This shaft joins a door closer's arm to its spring piston. Distances are from its mid-plane, alike on both sides, because the closer is turned over for doors of the other hand.
- Rack: module 1.5, 20 degrees, reference line 9.45 mm from the axis, tooth tips at 8.25, roots at 10.95. It moves 9 mm per radian.
- Thrust washers, 14.1 bore: faces at 13.5.
- Needle bearings, 14 bore: 14.7 to 26.7. O-ring: 26.7 to 29.5.
- Arm: 10.55 mm square socket, from 32 to 43.5, held down by an M5 screw. The other end takes a cap on an M5 screw, seated at 43. Both screws reach up to 10.2 mm in.
- With a flat of the square parallel to the rack, a rack gap faces the axis.
- It goes in through a 25 mm bore.
- 41 N m at worst; 500,000 half-turns each way, in oil.
- 50,000 a year.

At 41 N m the teeth carry 41 / 0.009 = 4.6 kN, and needles run directly on the shaft, so it is case-hardened 16MnCr5 with ground journals.

Nine millimetres per radian and module 1.5 make 12 teeth. So few would be undercut at standard depth; I use stub teeth, shifted outward by 0.3 of a module to suit the rack. The tips measure 21.3 and pass the 25 mm bore. The roots, at 15.15, stay above the 13.99 journals, so a hob can run out over them without cutting them. The gear is 26.5 wide, which leaves 0.5 of end float.

Each end has a 10.5 square, with a tooth centred on its flat for timing. At worst it sees about 180 MPa in torsion, its M5 hole allowed for. It stops at 43, 0.5 short of the socket's top, so the screw clamps the arm and not the shaft. The square's corners are turned to 13.8, and a cone behind them lifts the O-ring onto the journal.

The part in FreeCAD (millimetres):

```python
"""Pinion."""

from math import acos, cos, pi, radians, sin, tan

import FreeCAD as App
import Part
from FreeCAD import Vector

SCREW = 5
MODULE, TEETH, SHIFT, ADDENDUM, PRESSURE_ANGLE, BACKLASH, GEAR_W = 1.5, 12, 0.3, 0.8, 20, 0.08, 26.5
JOURNAL, SPINDLE_END, SQUARE_FROM, SQUARE, SQUARE_D, SPINDLE_NECK, SPINDLE_TAP, SPINDLE_DRILL = 13.99, 43, 32, 10.5, 13.8, 13, 12, 15
PITCH_R = MODULE * TEETH / 2
TIP_R, ROOT_R = PITCH_R + MODULE * (ADDENDUM + SHIFT), PITCH_R - MODULE * (1.25 - SHIFT)
POINT = tan(radians(31)) / 2  # length of a drill's point, in diameters


def revolved(profile):
    """A solid of revolution from (diameter, place along the axis) corners."""
    points = [Vector(d / 2, 0, z) for d, z in profile]
    face = Part.Face(Part.makePolygon(points + points[:1]))
    return face.revolve(Vector(0, 0, 0), Vector(0, 0, 1), 360)


def spindle_profile():
    """From the end to the gear; the O-ring clears the square's shoulder and climbs the cone behind it."""
    return [(SQUARE_D - 1, SPINDLE_END), (SQUARE_D, SPINDLE_END - 0.5), (SQUARE_D, SQUARE_FROM + 1), (SPINDLE_NECK, SQUARE_FROM), (JOURNAL, SQUARE_FROM - 1), (JOURNAL, GEAR_W / 2)]


base, angle = PITCH_R * cos(radians(PRESSURE_ANGLE)), radians(PRESSURE_ANGLE)
thick = MODULE * (pi / 2 + 2 * SHIFT * tan(angle)) - BACKLASH
flank = []
for k in range(6):  # an involute, from base circle to tip
    r = base + (TIP_R - base) * k / 5
    half = thick / (2 * PITCH_R) + tan(angle) - angle - tan(acos(base / r)) + acos(base / r)
    flank.append(Vector(r * cos(half), r * sin(half), 0))
opposite = [Vector(p.x, -p.y, 0) for p in flank]
foot = Vector(ROOT_R - 0.5, flank[0].y, 0)
opposite_foot = Vector(ROOT_R - 0.5, opposite[0].y, 0)

opposite_curve = Part.BSplineCurve()
opposite_curve.interpolate(opposite)
flank_curve = Part.BSplineCurve()
flank_curve.interpolate(flank[::-1])
outline = Part.Wire([
    Part.LineSegment(opposite_foot, opposite[0]).toShape(),
    opposite_curve.toShape(),
    Part.Arc(opposite[-1], Vector(TIP_R, 0, 0), flank[-1]).toShape(),
    flank_curve.toShape(),
    Part.LineSegment(flank[0], foot).toShape(),
    Part.LineSegment(foot, opposite_foot).toShape(),
])
tooth = Part.Face(outline).extrude(Vector(0, 0, GEAR_W / 2))

# half of the pinion, from the middle of the gear to the end of the spindle
side = Part.makeCylinder(ROOT_R, GEAR_W / 2)
teeth = [tooth.rotated(Vector(0, 0, 0), Vector(0, 0, 1), 360 / TEETH * k) for k in range(TEETH)]
spindle = revolved([(0, SPINDLE_END), *spindle_profile(), (0, GEAR_W / 2)])
side = side.multiFuse(teeth + [spindle])

length = SPINDLE_END - SQUARE_FROM
around_square = Part.makeCylinder(JOURNAL, length, Vector(0, 0, SQUARE_FROM)).cut(
    Part.makeBox(SQUARE, SQUARE, length, Vector(-SQUARE / 2, -SQUARE / 2, SQUARE_FROM))
)
side = side.cut(around_square)

drill = SCREW - 0.8
side = side.cut(
    revolved([
        (0, SPINDLE_END),
        (SCREW, SPINDLE_END),
        (SCREW, SPINDLE_END - SPINDLE_TAP),
        (drill, SPINDLE_END - SPINDLE_TAP),
        (drill, SPINDLE_END - SPINDLE_DRILL),
        (0, SPINDLE_END - SPINDLE_DRILL - POINT * drill),
    ])
)

pinion = side.fuse(side.rotated(Vector(0, 0, 0), Vector(1, 0, 0), 180)).removeSplitter()

result = pinion
Part.show(result)
```
